- Pulls a suspension ribbon, 0.2 x 0.01 mm, taut along the axis of a meter movement, and brings current to it. Wanted: 0.3 to 1 N.
- Two per movement, 60,000 a year.
- Datum: the seat under its foot. A plastic bushing stands on the axis, with a journal 4.08 mm across. Its head, 6 mm across, covers 0.2 to 1.2 mm above the seat. The foot slides in sideways under the head.
- The ribbon comes up through the bushing and has to leave exactly on the axis, then be soldered flat.
- A needle sweeps past over 100° on one side. Its upright passes at a radius of 6.1 mm, from below the seat to 4.4 mm above it, where the needle turns outward.
- A 0.8 mm lead is soldered on, outside that sweep.

The ribbon must be pulled from right above the bushing's head, so the spring arches over it. It is one strip of phosphor bronze, 0.2 mm thick and 2 mm wide in the arch. It rises 5.2 mm off the axis, runs back 3.1 mm above the seat and turns down at the axis.

The ribbon wraps over that last bend and is soldered along the top, so the joint is loaded in shear and not peeled. At 0.65 N the upright sees 0.65 x 5.2 / 0.0133 mm³ = 254 MPa, which hard phosphor bronze stands. The arch is formed more open than it sits, by 3.4° at the upright's foot and 3.9° at its top, so the free tip stands about 0.6 mm higher; the pull brings it down and onto the axis.

The foot is a 6.6 mm disc with an open 4.2 mm eye, which slides round the journal. A tab at right angles to the arch takes the lead, clear of the needle. All bends are 0.4 mm inside, two thicknesses.

CAD program (CadQuery, mm):

```python
"""Tension spring."""

import cadquery as cq

BAND_T = 0.01
ANCHOR_T = 0.2
ANCHOR_BEND = 0.4
ANCHOR_H = 1
ANCHOR_TAB = (BAND_T + ANCHOR_T) / 2
EYE_D = 4.2
SPRING_T, SPRING_BEND, SPRING_D, SPRING_W = ANCHOR_T, ANCHOR_BEND, 6.6, 2
SPRING_REACH, SPRING_H = 5.2, 3.1
TAB_L, TAB_W = 6.5, 1.6
SPRING_PATH = [(3, SPRING_T / 2), (SPRING_REACH, SPRING_T / 2), (SPRING_REACH, SPRING_H - SPRING_T / 2),
               (ANCHOR_TAB, SPRING_H - SPRING_T / 2), (ANCHOR_TAB, SPRING_H - ANCHOR_H)]


def strip(path, thickness, bend, width):
    """A strip bent along a centre line in XZ."""
    line = cq.Wire.makePolygon([cq.Vector(x, 0, z) for x, z in path]).fillet(bend + thickness / 2)
    return (
        cq.Workplane("YZ", origin=(path[0][0], 0, path[0][1]))
        .rect(width, thickness)
        .sweep(line)
    )


def spring_foot():
    """Solder tab, and an open eye that slides sideways under the bushing's head."""
    tab = cq.Workplane("XY").center(0, -TAB_L / 2).slot2D(TAB_L, TAB_W, 90).extrude(SPRING_T)
    eye = cq.Workplane("XY").center(0, SPRING_D).slot2D(2 * SPRING_D + EYE_D, EYE_D, 90).extrude(SPRING_T)
    return (
        cq.Workplane("XY")
        .circle(SPRING_D / 2)
        .extrude(SPRING_T)
        .union(tab)
        .cut(eye)
        .edges("|Z")
        .edges(">Y")
        .fillet(0.25)
    )


# as the band holds it; free, the U stands more open
spring = spring_foot().union(strip(SPRING_PATH, SPRING_T, SPRING_BEND, SPRING_W))

result = spring
```
